We need one screw for the clamps of a 63 A transfer switch: 23 in each, 460,000 a year. In the 11 cable clamps its tip presses on a copper bar while a steel cage climbs its thread and pulls the cable up against the bar's other side.

Measure along the screw from the bar's front face. The cage has an M5 × 0.8 thread 3.6 mm long. The thread's near end stands at 0.1 mm when open and at 7.1 mm when fully shut. An insulating roof begins at 13.7 mm. Its driver hole is 6.5 mm wide, and the screw must not come out through it. The cell under the roof is 9.4 mm across.

Electricians tighten to 2.5 N m, with either a PH2 bit or a 1.2 × 6.5 flat blade. Indoor air, -5 to +40 °C.

The cage's travel sets the length. Fully shut, its thread ends at 7.1 + 3.6 = 10.7 mm, so an 11 mm shank leaves 0.3 mm under the head. But a rolled thread can end two pitches, 1.6 mm, short of the head, so on a plain shank the cage could jam up to 1.3 mm before it is fully shut. The shank therefore has a neck 4 mm in diameter and 1.6 mm long under the head, which the cage's thread slides over. Fully shut, the cage still grips 9.4 - 7.1 = 2.3 mm of thread, nearly three turns. The head is 2.6 mm high and ends at 13.6, just below the roof. At 8 mm diameter it turns freely in the 9.4 mm cell but can't pass the 6.5 mm hole.

Both drivers have to fit, so the head carries a cross recess 2.2 mm deep and, across it, a slot 1.3 wide and 1.2 deep. A full-size flat blade can't pass the roof's 6.5 mm driver hole: across its corners it measures √(6.5² + 1.2²) = 6.6 mm, 0.1 mm too much. We ask the designer of the terminal blocks to open the hole to 7 mm, which still holds back the 8 mm head. A test finger then sinks 0.4 mm deeper into it, and still stops 1.1 mm short of the head.

At 2.5 N m the thrust is about 2.5/(0.2 × 0.005) = 2,500 N, or 176 MPa on the thread's 14.2 mm². Boron steel hardened to class 8.8 carries that with a wide margin. The neck lies above the cage's grip, so it bears no thrust but the whole torque: 16 × 2.5/(π × 0.004³) = 199 MPa in shear, about half of the 0.58 × 640 = 370 MPa at which that steel yields.

At this volume the screw is cold headed with its recess, then slotted, turned at the neck, thread rolled and zinc plated. A 0.5 mm chamfer at the tip leads it into the cage.

CAD program (CadQuery, mm):

```python
"""Clamp screw. Z = 0 is the underside of its head, 11 mm in front of the bar's front face; the tip, at Z = -11, bears on the bar."""

import cadquery as cq

M5 = 5
CLAMP_M = M5
CLAMP_L = 11
CLAMP_HEAD_D = 8
CLAMP_HEAD_H = 2.6
CLAMP_NECK = (4, 1.6)  # diameter and length; the cage's thread slides over it, where a rolled thread may not reach the head
CLAMP_SLOT, CLAMP_POINT = (1.3, 1.2), 0.5  # width and depth of the slot, for an ISO 2380 blade 1.2 x 6.5; chamfer of the tip
RECESS_SPAN, RECESS_WING, RECESS_CORE, RECESS_DEEP, RECESS_TIP = 4.6, 1.1, 2.1, 2.2, 0.5  # ISO 4757 H2, for a PH2 bit; its wings end square


def clamp_recess():
    """Four wings, and between them the four flats that take the core of the bit."""
    return (
        cq.Sketch()
        .rect(RECESS_SPAN, RECESS_WING)
        .rect(RECESS_WING, RECESS_SPAN)
        .rect(RECESS_CORE, RECESS_CORE, angle=45)
        .clean()
    )


shank, head, floor = CLAMP_M / 2, CLAMP_HEAD_D / 2, CLAMP_HEAD_H - RECESS_DEEP
top = cq.Workplane("XY", origin=(0, 0, CLAMP_HEAD_H))

neck = cq.Workplane("XY").circle(CLAMP_NECK[0] / 2).extrude(-CLAMP_NECK[1])
screw = (
    cq.Workplane("XY", origin=(0, 0, -CLAMP_NECK[1]))
    .circle(shank)
    .extrude(CLAMP_NECK[1] - CLAMP_L)
    .faces("<Z").edges().chamfer(CLAMP_POINT)
)
part = (
    cq.Workplane("XY")
    .circle(head)
    .extrude(CLAMP_HEAD_H)
    .faces("<Z").edges().fillet(0.3)
    .faces(">Z").edges().fillet(0.5)
    .union(neck)
    .union(screw)
)

recess = top.placeSketch(clamp_recess()).extrude(-RECESS_DEEP)
tip = (
    cq.Workplane("XZ")
    .polyline([(0, floor - RECESS_TIP), (RECESS_CORE / 2, floor), (0, floor)])
    .close()
    .revolve(360, (0, 0, 0), (0, 1, 0))
)
slot = top.rect(2 * CLAMP_HEAD_D, CLAMP_SLOT[0]).extrude(-CLAMP_SLOT[1])

result = part.cut(recess).cut(tip).cut(slot)
```
